Inside a servomotor, leads must get from the winding past a brake to a plug. This part carries them. Stations run backward from the end of the coils; radii are from the motor's axis.

- Up to three insulated leads, 1.6 mm thick, for a 400 V motor.
- 11 to 44.5: the brake. Its front part, up to 18.3, rotates and is 48 mm across; the rest is fixed and up to 50 mm across.
- From 44.5: a wall with a window at least 3.8 mm high and 11 mm wide, its middle at radius 26.8.
- 54 to 58: a plug with three contacts at 3 mm pitch grips a bar 10.2 mm wide and 3 mm thick.
- In front of 0: a gap 4.5 mm deep, between the coils at radius 26.1 and a plastic rim at 29. The part can be held there and is then bonded by the winding's resin.
- Warm surroundings, vibration.
- Two in each motor, 6,000 a year.

The plug and the window both suit a flat bar of 10.2 x 3 mm, so I keep that section over the whole 58 mm. Its underside then runs at a radius of 25.3 mm, 0.3 mm clear of the brake's fixed part and 1.3 mm clear of its rotating part.

Three grooves at 3 mm pitch hold the leads. Each is 1.8 mm wide for a 1.6 mm lead, over a 1 mm floor, with 1.2 mm ribs between. The ribs keep the phases apart and guide the plug's contacts. The grooves stop 2 mm before the coil end.

A foot 4 mm long reaches into the gap at the coils. It fills it from radius 26.1 to 29 mm, with a curved top to match the rim, and holds the duct until the resin sets.

I mould it in PA6-GF30, which insulates and stays stiff over the free length. All grooves open to the same side, so a plain two-part mould forms them. The plug end has a 0.4 mm chamfer.

CAD program (FreeCAD, mm):

```python
"""Lead duct.

X runs backward from the end of the coils; z = 0 is the duct's underside, at radius DUCT_R from the motor's axis, and Z points outward.
STACK_X, COIL_END_X and DUCT_TIP_X are stations in the whole drive, where the coils end at 291.5.
"""

import math

import FreeCAD as App
import Part
from FreeCAD import Vector

STATOR_D = 64
STACK_X = 206
LAMINATION = 0.5
LAMINATIONS = 156
STACK_L = LAMINATION * LAMINATIONS
YOKE = 4
FORMER_THICK = 3
FORMER_D = 60
FORMER_RIM = 1.5
COIL_BUILD = 4.5
DUCT_R, DUCT_THICK, DUCT_FLOOR, DUCT_RIB, DUCT_FOOT, POLE_PITCH, DUCT_TIP_X = 25.3, 3, 1, 1.2, 4, 3, 349.5


def comb_width(poles):
    return poles * POLE_PITCH + DUCT_RIB


SLOT_R = STATOR_D / 2 - YOKE
COIL_OUT = SLOT_R - 1.9
COIL_END_X = STACK_X + STACK_L + FORMER_THICK + COIL_BUILD
DUCT_L, DUCT_FOOT_Z = DUCT_TIP_X - COIL_END_X, COIL_OUT - DUCT_R


def comb(poles, start, end):
    """A bar with a groove for each lead; a contact is crimped to the lead at its end"""
    width = comb_width(poles)
    bar = Part.makeBox(end - start, width, DUCT_THICK, Vector(start, -width / 2, 0))
    bar = bar.makeChamfer(0.4, [e for e in bar.Edges if e.CenterOfMass.x > end - 0.01])
    groove_width = POLE_PITCH - DUCT_RIB
    grooves = []
    for i in range(poles):
        y = (i - (poles - 1) / 2) * POLE_PITCH
        corner = Vector(start + 2, y - groove_width / 2, DUCT_FLOOR)
        grooves.append(Part.makeBox(end - start, groove_width, DUCT_THICK, corner))
    return bar.cut(grooves)


# The foot's top is an arc about the motor's axis
foot_r = FORMER_D / 2 + 0.5 - FORMER_RIM
foot_y = comb_width(3) / 2
foot_side_z = math.sqrt(foot_r ** 2 - foot_y ** 2) - DUCT_R
left = Vector(0, -foot_y, foot_side_z)
right = Vector(0, foot_y, foot_side_z)
sides = Part.makePolygon([left, Vector(0, -foot_y, DUCT_FOOT_Z), Vector(0, foot_y, DUCT_FOOT_Z), right])
top = Part.Arc(right, Vector(0, 0, foot_r - DUCT_R), left).toShape()
foot = Part.Face(Part.Wire(sides.Edges + [top])).extrude(Vector(-DUCT_FOOT, 0, 0))

duct = comb(3, 0, DUCT_L).fuse(foot).removeSplitter()

result = duct
Part.show(result)
```
